A foam disc soaked in liquid foundation, 48 mm across and 12 mm thick, must stay in its cup when a puff is pressed on it and lifted again. Design what holds it: counting from the cup's inner floor, the mouth is a 49.1 mm bore down to a ledge at z 8.1 (48.4 mm across at its inner edge), with a groove 0.25 mm deep round it at z 9.05, and the cup's lid comes down to z 14.1. The puff needs as much open foam as possible, the liquid's oils crack some plastics, and 300,000 are fitted a year, each with a straight push.

A snap fit needs neither glue nor welding near the liquid, and PP stands the oils and gives enough to snap. The ring is one injection moulding of L section.

Its flat lip is 1 mm thick and leaves a 44 mm opening, so it covers only 2 mm of the foam's edge. It sits 0.5 mm below the foam's free height and pinches that edge, which keeps the foam from lifting with the puff. The lip's edges are rounded where the puff rubs.

The skirt reaches 3.4 mm down to the ledge, which sets the ring's height. A bead all round it enters the groove with about 0.23 mm of overlap. It is ramped below, so the ring goes in with a straight push. The skirt thins toward its foot, so it can flex inward as the bead passes the bore.

CAD program (OpenSCAD, mm):

```openscad
// Retaining ring. Its z 0 is the underside of the lip, 11.5 mm above the cup's inner floor.

$fn = 96;

ring_r = 24.55;
ring_in_r = 22;
ring_t = 1;
ring_skirt = 3.4;
ring_snap = 0.25;  // a bead all round the ring's skirt snaps into a groove of the cup
ring_bead_z = 0.9;
lip_fillet = 0.4;

neck = ring_r - 0.02;

// The corners of the retaining ring's bead and of its groove, from the top down; ramped, so that the groove strips off its core.
function ring_bead(r, foot) =
    let (crest = foot + ring_bead_z)
    [
        [r, crest + 0.55],
        [r + ring_snap, crest + 0.15],
        [r + ring_snap, crest - 0.05],
        [r - 0.02, crest - 0.65]
    ];

function unit(v) = v / norm(v);

// The arc of radius r that rounds corner p between its neighbours a and b.
function fillet(a, p, b, r) =
    let (
        u = unit(a - p),
        v = unit(b - p),
        half = acos(u * v) / 2,
        centre = p + unit(u + v) * r / sin(half),
        start = p + u * r / tan(half) - centre,
        from = atan2(start[1], start[0]),
        sweep = sign(cross(v, u)) * (180 - 2 * half),
        steps = $fn / 4
    )
    [for (i = [0 : steps]) centre + r * [cos(from + sweep * i / steps), sin(from + sweep * i / steps)]];

module section() {
    bead = ring_bead(neck, -ring_skirt);
    skirt_in = [neck - 0.85, ring_bead_z - ring_skirt];
    lip_out = [neck - 0.1, ring_t];
    lip_root = [neck - 1.05, 0];
    lip_bottom = [ring_in_r, 0];
    lip_top = [ring_in_r, ring_t];

    polygon(concat(
        fillet(lip_top, lip_out, bead[0], lip_fillet),
        bead,
        [[neck - 0.1, -ring_skirt], [neck - 0.55, -ring_skirt], skirt_in],
        fillet(skirt_in, lip_root, lip_bottom, lip_fillet),
        fillet(lip_root, lip_bottom, lip_top, lip_fillet),
        fillet(lip_bottom, lip_top, lip_out, lip_fillet)
    ));
}

module ring() {
    rotate_extrude($fn = 360)
        section($fn = 96);
}

ring();
```
